This is the right-hand strut of a prosthetic knee. It joins the shin frame to the head and carries one side of an air cylinder. Origin at the lower pivot, on the strut's inner face; z towards the upper pivot, x forward, mm.

- Pivots 150.3 apart. At each, a 12 shaft stands 4 past the inner face, with an M6 thread in its end.
- Cylinder pin: 6 diameter at (−2.9, 15.2), its collar seated 1.5 inside the inner face.
- The cylinder's side runs 4.6 inside the inner face.
- The shin frame's side lies 0.6 inside, with a boss of 11 radius round the lower pivot. At full bend its front wall must be stopped, softly at first, along the line from (−8.3, 25) to (2.6, 67).
- The head's wide front begins 12.2 from the upper pivot.
- Room outward: 10.9 from the inner face.
- Proof load: 7 kN of compression between the pivots.
- Rain and sweat; 800 needed yearly.

Compression decides the plate. It is 7.5 mm thick, with a 1 mm relief inside the upper half. At the waist, 20 mm wide and bowed 10.4 mm forward of the pivot line, 7 kN gives 52 MPa direct, 162 from the bow and 111 because the shaft pushes 2.25 mm off mid-thickness. The sum of 325 MPa suits 7075-T6, which yields at 503.

Each shaft end sits in a 4 mm socket, so the countersunk M6 screw only holds it there. A land 1.5 mm high seats the pin's collar, and an M5 set screw from the front edge locks the pin. A pocket lightens the land.

The stop is a block 4 mm high. It laps the frame's wall by 3.4 mm and passes the cylinder with 0.6 mm to spare. A 7 mm pocket in its edge takes a bumper that stands 0.8 mm proud.

The outside has four shallow grooves. The piece is milled from flat bar and anodised.

CAD program (FreeCAD, mm):

```python
"""Side link right."""

from math import acos, atan2, cos, degrees, hypot, radians, sin, sqrt
import FreeCAD as App
import Part
from FreeCAD import Vector


def polar(length, angle, start=(0, 0)):
    """The point that lies so far from start, at this angle from the first axis."""
    return start[0] + length * cos(radians(angle)), start[1] + length * sin(radians(angle))


def bearing_of(start, end):
    return degrees(atan2(end[1] - start[1], end[0] - start[0]))


def span(start, end):
    return hypot(end[0] - start[0], end[1] - start[1])


def seen_from(origin, lean, point):
    """A point in the frame of a piece that stands at origin and leans back by this angle."""
    return polar(span(origin, point), bearing_of(origin, point) - lean)


def meet(point_1, angle_1, point_2, angle_2):
    """Where two lines cross, each given by a point and a direction."""
    run = span(point_1, point_2) * sin(radians(angle_2 - bearing_of(point_1, point_2))) / sin(radians(angle_2 - angle_1))
    return polar(run, angle_1, point_1)


def corner_angle(side_1, side_2, opposite):
    return degrees(acos((side_1**2 + side_2**2 - opposite**2) / (2 * side_1 * side_2)))


A = (-2, 177)  # head on side links
B = (24, 29)  # side links on body
C = (-29, 164.5)  # head on rear link
D = (-18.5, 124)  # rear link on body
E = (18.5, 43.5)  # cylinder on side links
LINK_LEAN, LINK_LENGTH = bearing_of(B, A) - 90, span(A, B)
REAR_LENGTH = span(C, D)
BEND = 136.3  # turn of the head about A when the knee is bent 150 degrees
BENT_C = polar(span(A, C), bearing_of(A, C) + BEND, A)
BENT_D = polar(span(B, D), bearing_of(B, BENT_C) + corner_angle(span(B, BENT_C), span(B, D), REAR_LENGTH), B)
SWING_BACK = bearing_of(B, D) - bearing_of(B, BENT_D)  # of the side links at full bend
SLIP = 0.02
BREAK = 0.3
MAIN_BEARING = (12, 16, 10)  # the bearing on each pivot shaft: shaft, outside, width
SHAFT_D = MAIN_BEARING[0]
BOSS_R = 11
EAR = (-20, 122.7)
EAR_R = 14.5
WALL_LEAN = 9
WALL_TOP = polar(EAR_R, WALL_LEAN, EAR)
LINK_THICK, LAND, LINK_EDGE, RIM_EDGE = 7.5, 1.5, 1.5, 1
LINK_FOOT_R, LINK_TOP_R, LINK_FRONT = 10.5, 10, 20.6
LINK_TOE, LINK_TOE_R = 17, 8
LINK_BOW, LINK_BOW_R = 112, 80
LINK_WAIST, LINK_WAIST_R = (-52.7, 115), 53
LINK_HIP, LINK_HIP_R = 64, 70
LINK_E = seen_from(B, LINK_LEAN, E)
LAND_TOP, LAND_RIM, LAND_FOOT = 112, 3, 9.5
LAND_COVE, LAND_SHOULDER, LAND_HEEL = (LINK_FRONT - LAND_RIM - 4, 54, -4), 67, 17.5
STOP, STOP_FOOT, STOP_FRONT, STOP_R = 4, 25, 1.5, 3  # the flexion stop, a block that covers the whole of the body's wall
PAD_D = 7
PAD_POCKET = 3.4
PAD_AT = 50
PAD_PROUD = 0.8
GROOVE_W, GROOVE_DEPTH, GROOVE_LENGTH, GROOVE_ANGLE = 6, 0.5, 30.5, 52.5
GROOVE_START, GROOVE_PITCH, GROOVES = (-4, 25.3), 18.5, 4
LINK_POCKET, LINK_POCKET_DEPTH = ((11.5, 26, 6), (12.5, 43, 5)), 6  # it lightens the land
SHAFT_SOCKET = 4
RELIEF_DEPTH, RELIEF_TOP, RELIEF_R = 1, 138, 3.2  # its depth and upper end
PIVOT_SINK = 12.4
PIVOT_CLEAR = 6.6
SET_SCREW_D = 5
SET_SCREW_Y = -3
PIN_D = 6


def belt(*wheels):
    """The outline of a belt laid anticlockwise round wheels (x, z, radius). A negative radius is a hollow, none a sharp corner."""
    wheels = [(*wheel, 0)[:3] for wheel in wheels]
    normals = [bearing_of(a, b) - degrees(acos((a[2] - b[2]) / span(a, b))) for a, b in zip(wheels, wheels[1:] + wheels[:1])]

    def rim(wheel, angle):
        x, z = polar(wheel[2], angle, wheel)
        return Vector(x, 0, z)

    edges = []
    for k, wheel in enumerate(wheels):
        radius, after = wheel[2], wheels[(k + 1) % len(wheels)]
        wrap = (normals[k] - normals[k - 1]) % 360 - 360 * (radius < 0)
        if radius:
            edges.append(Part.Arc(*(rim(wheel, normals[k - 1] + wrap * part) for part in (0, 0.5, 1))).toShape())
        edges.append(Part.LineSegment(rim(wheel, normals[k]), rim(after, normals[k])).toShape())
    return Part.Face(Part.Wire(edges))


def slab(outline, y, thickness):
    """A side outline made solid, from y outward (towards -y)."""
    return outline.translated(Vector(0, y, 0)).extrude(Vector(0, -thickness, 0))


def around(outline, y, thickness):
    """All that lies round a side outline, from y outward."""
    block = Part.makeBox(4 * LINK_FRONT, thickness, 2 * LINK_LENGTH, Vector(-2 * LINK_FRONT, y - thickness, -2 * LINK_FRONT))
    return block.cut(slab(outline, y, thickness))


def edges_at(shape, y):
    return [e for e in shape.Edges if abs(e.CenterOfMass.y - y) < 0.001]


def across(point, y, side):
    """A place on the pivot through point, y from the inner face (side 1: inward, -1: outward), and the direction from there into the link."""
    return Vector(point[0], side * y, point[1]), Vector(0, -side, 0)


def mouth(d, size, place):
    """The lead-in chamfer of a hole that starts at this place."""
    return Part.makeCone(d / 2 + size, d / 2 - size, 2 * size, *place)


def link_outline():
    return belt(
        (0, 0, LINK_FOOT_R),
        (LINK_FRONT - LINK_TOE_R, LINK_TOE, LINK_TOE_R),
        (LINK_FRONT - LINK_BOW_R, LINK_BOW, LINK_BOW_R),
        (0, LINK_LENGTH, LINK_TOP_R),
        (*LINK_WAIST, -LINK_WAIST_R),
        (LINK_HIP_R - LINK_FOOT_R, LINK_HIP, LINK_HIP_R),
    )


def stop_wheel(z, radius):
    """A round at height z on the back edge of land and stop, which meets the body's wall at full bend."""
    stop, slope = seen_from(B, LINK_LEAN + SWING_BACK, WALL_TOP), 90 + WALL_LEAN - LINK_LEAN - SWING_BACK
    return (*meet(polar(radius, slope - 90, stop), slope, (0, z), 0), radius)


def land_outline():
    """The raised land inside a side link."""
    top = [(30, LAND_FOOT), (30, LAND_TOP), (LINK_FRONT - LAND_RIM + 1, LAND_TOP - 1, 1)]
    return belt(*top, LAND_COVE, stop_wheel(LAND_SHOULDER, STOP_R), stop_wheel(LAND_HEEL, 4), (0, 0, -BOSS_R - 0.6), (10, LAND_FOOT + 3, 3))


def stop_outline():
    return belt(stop_wheel(STOP_FOOT, STOP_R), (STOP_FRONT, STOP_FOOT, STOP_R), stop_wheel(LAND_SHOULDER, STOP_R))


def pad_centre():
    return stop_wheel(PAD_AT, PAD_D / 2 - PAD_PROUD)[:2]


def plate_outline():
    """What the relief inside a side link leaves: both ends, the land and a rim along the front."""
    bow, reach = (LINK_FRONT - LINK_BOW_R, LINK_BOW), LINK_BOW_R - LAND_RIM - RELIEF_R + 0.05
    corner = bow[0] + sqrt(reach**2 - (RELIEF_TOP - RELIEF_R - LINK_BOW) ** 2), RELIEF_TOP - RELIEF_R, -RELIEF_R
    top = [(30, -20), (30, 170), (-20, 170), (-20, RELIEF_TOP)]
    return belt(*top, corner, (*bow, LAND_RIM - LINK_BOW_R), LAND_COVE, stop_wheel(LAND_SHOULDER, STOP_R), stop_wheel(-20, 0))


def groove_ends():
    starts = [(GROOVE_START[0], GROOVE_START[1] + k * GROOVE_PITCH) for k in range(GROOVES)]
    return [(start, polar(GROOVE_LENGTH, GROOVE_ANGLE, start)) for start in starts]


link = slab(link_outline(), LAND, LINK_THICK + LAND)
link = link.makeFillet(LINK_EDGE, edges_at(link, -LINK_THICK))
link = link.makeFillet(RIM_EDGE, edges_at(link, LAND))
link = link.cut(around(land_outline(), LAND, LAND))

# the rim's round goes on above the land
rounded = slab(link_outline(), 0, LINK_THICK)
rounded = rounded.makeFillet(RIM_EDGE, edges_at(rounded, 0))
upper = Part.makeBox(4 * LINK_FRONT, 2 * LINK_THICK, LINK_LENGTH, Vector(-2 * LINK_FRONT, -LINK_THICK, LAND_TOP))
link = link.cut(upper.cut(rounded)).removeSplitter()

link = link.cut(around(plate_outline(), 0, RELIEF_DEPTH))
link = link.cut(slab(belt(*LINK_POCKET), LAND, LINK_POCKET_DEPTH))
link = link.fuse(slab(stop_outline(), STOP, STOP - LAND)).removeSplitter()
link = link.cut(Part.makeCylinder(PAD_D / 2, PAD_POCKET, *across(pad_centre(), STOP, 1)))

for start, end in groove_ends():
    groove = belt((*start, GROOVE_W / 2), (*end, GROOVE_W / 2))
    link = link.cut(slab(groove, GROOVE_DEPTH - LINK_THICK, GROOVE_DEPTH))

pivots = [(0, 0), (0, LINK_LENGTH)]
for pivot in pivots:
    outer, inner = across(pivot, LINK_THICK, -1), across(pivot, 0, 1)
    link = link.cut(Part.makeCylinder(PIVOT_CLEAR / 2, LINK_THICK, *outer))
    link = link.cut(Part.makeCone(PIVOT_SINK / 2, PIVOT_CLEAR / 2, (PIVOT_SINK - PIVOT_CLEAR) / 2, *outer))
    link = link.cut(Part.makeCylinder((SHAFT_D + SLIP) / 2, SHAFT_SOCKET, *inner))
    link = link.cut(mouth(SHAFT_D + SLIP, BREAK, inner))

link = link.cut(Part.makeCylinder(PIN_D / 2, LINK_THICK + LAND, *across(LINK_E, LAND, 1)))
for place in (across(LINK_E, LAND, 1), across(LINK_E, LINK_THICK, -1)):
    link = link.cut(mouth(PIN_D, BREAK, place))
link = link.cut(Part.makeCylinder(SET_SCREW_D / 2, 30, Vector(LINK_E[0], SET_SCREW_Y, LINK_E[1]), Vector(1, 0, 0)))

result = link.removeSplitter()
Part.show(result)
```
